Behind a robot's wrist, an opening has to be shut against splashes while an M8 socket for tools stays reachable. The cast housing has a recess 62 mm across and 4 mm deep, then a 48 mm mouth through a 5 mm wall, smooth but for a 0.5 mm bevel at its outer edge; three M2.5 threads go through the same wall on a 54 mm circle, one at the top. The socket has an M10 thread through the middle, a 13 mm collar inside and a nut outside, and is soldered to a 45 mm round board. That board's rear face lies 16 mm inside the wrist's end face, with three screw holes on a 36 mm circle, turned 60° from the threads. Board and closure must come out together on their lead for service. 300 a year, wiped daily.

The closure also has to carry the board, which calls for posts, a spigot and a groove on one small disc. I sinter it from PA12 and paint it; none of this then needs a mould.

The disc is 61.4 mm across and 4 mm thick. It fills the recess flush with 0.3 mm of play a side, and three countersunk M2.5 hold it.

Sealing the mouth is left to a spigot of 47.4 mm that enters the mouth by 5 mm. Its groove is 45 mm across and 2.8 mm wide for an O-ring of 2 mm cord. In the 48 mm mouth the cord has 1.5 mm, a squeeze of a quarter, so the seal doesn't depend on how hard the screws are tightened.

Two ways in pass the O-ring by. The three threads lie outside it and open into the housing, so their screws are set in threadlocker, renewed each time the disc comes off. The socket's hole leaves 0.25 mm round the thread; a bead of neutral-cure silicone between the socket's collar and the disc closes it.

Three 6 mm posts reach 12 mm in from the disc and hold the board 16 mm from the outer face, with 1.7 mm holes for tapping screws. A 10.5 mm hole passes the socket's thread.

CAD program (FreeCAD, mm):

```python
"""Tail cap, drawn in its place in the wrist: its axis lies along X at Z = -96, its outer face at X = 55, and its posts point toward -X. Z is up."""

import FreeCAD as App
import Part
from FreeCAD import Vector
from math import radians, tan

WRIST_DROP = 96
WRIST_TAIL = 55
TAIL_CAP_D = 62
TAIL_CAP_T = 4
TAIL_MOUTH_D = 48
TAIL_PCD = 54
TAIL_SPIGOT = 5
TAIL_GROOVE_D = 45
TAIL_GROOVE_W = 2.8
TOOL_BOARD_X = 39
BOARD_PCD = 36
SHELL = 2
PLAY = 0.3
METRIC = {2: (0.4, 2.4, 3.8, 1.5), 2.5: (0.45, 2.9, 4.5, 2), 3: (0.5, 3.4, 5.5, 2.5), 4: (0.7, 4.5, 7, 3), 6: (1, 6.6, 10, 5), 8: (1.25, 9, 13, 6), 10: (0.75, 10.5, 15, 13), 16: (1.5, 16.5, 22, 19)}  # pitch, clearance hole, head across, key; 10 and 16 are fine threads, 10 the socket's
SUNK = 0.2  # a countersunk head lies this far under the face
DRILL_POINT = 118


def turned(corners):
    """Solid of revolution about Z from the corners (r, z) of a half section."""
    points = [Vector(r, 0, z) for r, z in corners]
    face = Part.Face(Part.makePolygon(points + points[:1]))
    return face.revolve(Vector(0, 0, 0), Vector(0, 0, 1), 360)


def ring(bore, d, z0, z1, edge):
    """Ring with all its edges chamfered."""
    r0, r1 = bore / 2, d / 2
    return turned([
        (r0 + edge, z0), (r1 - edge, z0),
        (r1, z0 + edge), (r1, z1 - edge),
        (r1 - edge, z1), (r0 + edge, z1),
        (r0, z1 - edge), (r0, z0 + edge),
    ])


FLIP = App.Placement(Vector(0, 0, 0), App.Rotation(Vector(1, 0, 0), 180))


def circle_of(pcd, z, count, start=0.0):
    """Places on a bolt circle. Like all places of holes and screws, their z points out of the work."""
    return [
        App.Placement(Vector(0, 0, 0), App.Rotation(Vector(0, 0, 1), start + 360 * k / count))
        * App.Placement(Vector(pcd / 2, 0, z), App.Rotation())
        for k in range(count)
    ]


def under(places):
    return [place * FLIP for place in places]


def placed(shape, places):
    return [shape.transformed(place.toMatrix()) for place in places]


def holes(places, d, depth, sink=0):
    """A pattern of holes. depth: of the full diameter."""
    r, top = d / 2, 0.5
    side = [(r, -depth), (0, -depth - r / tan(radians(DRILL_POINT / 2)))]
    if sink:
        side = [(sink / 2, top), (sink / 2, 0), (r, r - sink / 2), *side]
    else:
        side = [(r, top), *side]
    return placed(turned([(0, top), *side]), places)


def countersunk(places, m, wall):
    return holes(places, METRIC[m][1], wall + 0.5, sink=2.24 * m + 2 * SUNK)


ROLL_AXIS = App.Placement(Vector(0, 0, -WRIST_DROP), App.Rotation(Vector(0, 1, 0), -90))
TAIL_SEAT = TAIL_CAP_T - WRIST_TAIL


def tail_screws(z):
    return under(circle_of(TAIL_PCD, z, 3))


def tool_board_screws(x):
    return circle_of(BOARD_PCD, -x, 3, 60)


TAIL_RING_Z = TAIL_SEAT + TAIL_SPIGOT / 2 - 0.2

# The cap is built about Z, then laid on the roll axis
part = ring(METRIC[10][1], TAIL_CAP_D - 2 * PLAY, -WRIST_TAIL, TAIL_SEAT, 0.4)

post_length = -(TOOL_BOARD_X + TAIL_SEAT - 1)
post = Part.makeCylinder(6 / 2, post_length, Vector(0, 0, -post_length))
posts = placed(post, tool_board_screws(TOOL_BOARD_X))

spigot = ring(TAIL_GROOVE_D - 2 * SHELL, TAIL_MOUTH_D - 2 * PLAY, TAIL_SEAT - 1, TAIL_SEAT + TAIL_SPIGOT, 0.3)
part = part.multiFuse([*posts, spigot]).removeSplitter()

groove = turned([
    (TAIL_GROOVE_D / 2, TAIL_RING_Z - TAIL_GROOVE_W / 2),
    (TAIL_MOUTH_D / 2, TAIL_RING_Z - TAIL_GROOVE_W / 2),
    (TAIL_MOUTH_D / 2, TAIL_RING_Z + TAIL_GROOVE_W / 2),
    (TAIL_GROOVE_D / 2, TAIL_RING_Z + TAIL_GROOVE_W / 2),
])
part = part.cut(groove)

for tool in countersunk(tail_screws(-WRIST_TAIL), 2.5, TAIL_CAP_T) + holes(tool_board_screws(TOOL_BOARD_X), 1.7, 7):
    part = part.cut(tool)

result = part.transformed(ROLL_AXIS.toMatrix())
Part.show(result)
```
